Design the pin that pushes a seedling plug out of its tray from behind. It screws onto an electric actuator and must carry the plug across open air, to where a fork strips it off. Distances are from the end of the actuator's rod when drawn back.

- Actuator: 80 mm stroke, 20 N, stalling at 30 N. Its 8 mm rod has an M4 thread 9 mm deep.
- Tray: underside at 84 mm, face at 112 mm, with a 6 mm drain hole on the pin's line. The rod itself can't pass the hole.
- Plug: 26 mm long and about 9 mm square at the root. Its root end must reach 152 mm.
- Fork: a 6 mm slot round the pin, from 146 to 149 mm.
- Drawn back, the pin must clear the moving tray by at least 3 mm.
- Wet peat and fertiliser.
- 40 a year.

The root must reach 152 mm on an 80 mm stroke, so the pushing shoulder stands 72 mm from the rod. At full stroke the rod stops at 80 mm, still 4 mm short of the tray.

A 4 mm bar leaves 1 mm all round in both the drain hole and the fork. As a 72 mm cantilever it buckles at about 1,150 N, far above the 30 N stall.

A shoulder alone would let the plug drop once it leaves the cell. A spike 1.5 mm thick and 8 mm long therefore enters the root and carries it. The spike tapers over its first 2 mm to a 0.4 mm flat. Drawn back, its tip lies at 80 mm, 4 mm clear of the tray.

The last 7 mm at the other end goes into the rod. The M4 thread, cut on the bar's own diameter, is 11 mm long, which leaves room for a 2 mm thin nut to lock the pin. At full stroke that nut stops 2 mm short of the tray. Bright 304 bar suits the wet peat, and only the spike needs turning down.

The model, in OpenSCAD:

```openscad
// Plunger pin. Its shoulder pushes the plug out, and its spike carries it over the gap to the fork.
// Z runs from the spike's tip back towards the actuator, whose rod ends at z = 80.

$fn = 96;

LEAD_IN = 0.4;
PIN_D = 4;
PIN_L = 72;
PIN_STUD = 7;
SPIKE_D = 1.5;
SPIKE_L = 8;

PIN_END = SPIKE_L + PIN_L + PIN_STUD;

module pin_profile() {
    r = PIN_D / 2;
    spike = SPIKE_D / 2;
    polygon([
        [0, 0],
        [0.2, 0],
        [spike, 2],
        [spike, SPIKE_L],
        [r, SPIKE_L],
        [r, PIN_END - LEAD_IN],
        [r - LEAD_IN, PIN_END],
        [0, PIN_END]
    ]);
}

rotate_extrude() pin_profile();
```
